- Carries six magnets on a servo motor's shaft and closes their flux.
- Two of the part, end to end, make up a bed 35 mm long; 20,000 a year.
- Shaft: 15.03 mm seat, pressed in, passing 3.5 N m peak torque.
- Magnets: 34.8 x 11 x 3.8 mm with flat backs 10.5 mm from the axis, 60° apart, bonded on. Each lies across both parts.
- A bandage 28.6 mm across inside goes round the magnets.
- Each magnet must sit within 0.05 mm of its place sideways.
- Up to 8,000 rpm, about 76 N outward per magnet.

Solid steel will do here, since the flux hardly changes in a rotor that turns with its field. The section is the same all along, so it can be pressed from powder and sintered, with flats and ribs in one stroke.

The core is 21 mm across its flats, which leaves a 3 mm wall round the bore. One piece 35 mm long would be nearly 12 times as tall as that wall, too slender to press evenly. Each half is 17.5 mm.

Between the flats stand ribs about 0.7 mm high, on a 25 mm circle. They leave pockets 11.1 mm wide, so an 11 mm magnet can shift only 0.05 mm either way.

The 15 mm bore is reamed last, because it sets the press fit.

CAD program (CadQuery, mm):

```python
"""Rotor core."""

import cadquery as cq

LEAD_IN = 0.5
SHEET_T = 0.5
SHEETS = 70
STACK_L = SHEETS * SHEET_T
CORE_SEAT_D = 15
POLES, CORE_AF, CORE_D, CORE_L = 6, 21, 25, STACK_L / 2  # two halves: a sintered wall of 3 is no higher than 24
MAGNET_W = 11
MAGNET_SIDE_PLAY = 0.1


def profile(points):
    """A half section through points (r, z), to be revolved about Z."""
    return cq.Workplane("XZ").polyline(points).close()


def core_section():
    """Six flats for the magnets, with a rib between each two that holds them to 0.05 either way."""
    return (
        cq.Sketch()
        .circle(CORE_D / 2)
        .parray(CORE_AF / 2 + CORE_D / 2, 0, 360, POLES)
        .rect(CORE_D, MAGNET_W + MAGNET_SIDE_PLAY, mode="s")
        .reset()
    )


r = CORE_SEAT_D / 2
seat = profile(
    [(0, 0), (r + LEAD_IN, 0), (r, LEAD_IN), (r, CORE_L - LEAD_IN), (r + LEAD_IN, CORE_L), (0, CORE_L)]
).revolve(360, (0, 0), (0, 1))

core = cq.Workplane("XY").placeSketch(core_section()).extrude(CORE_L).cut(seat)

result = core
```
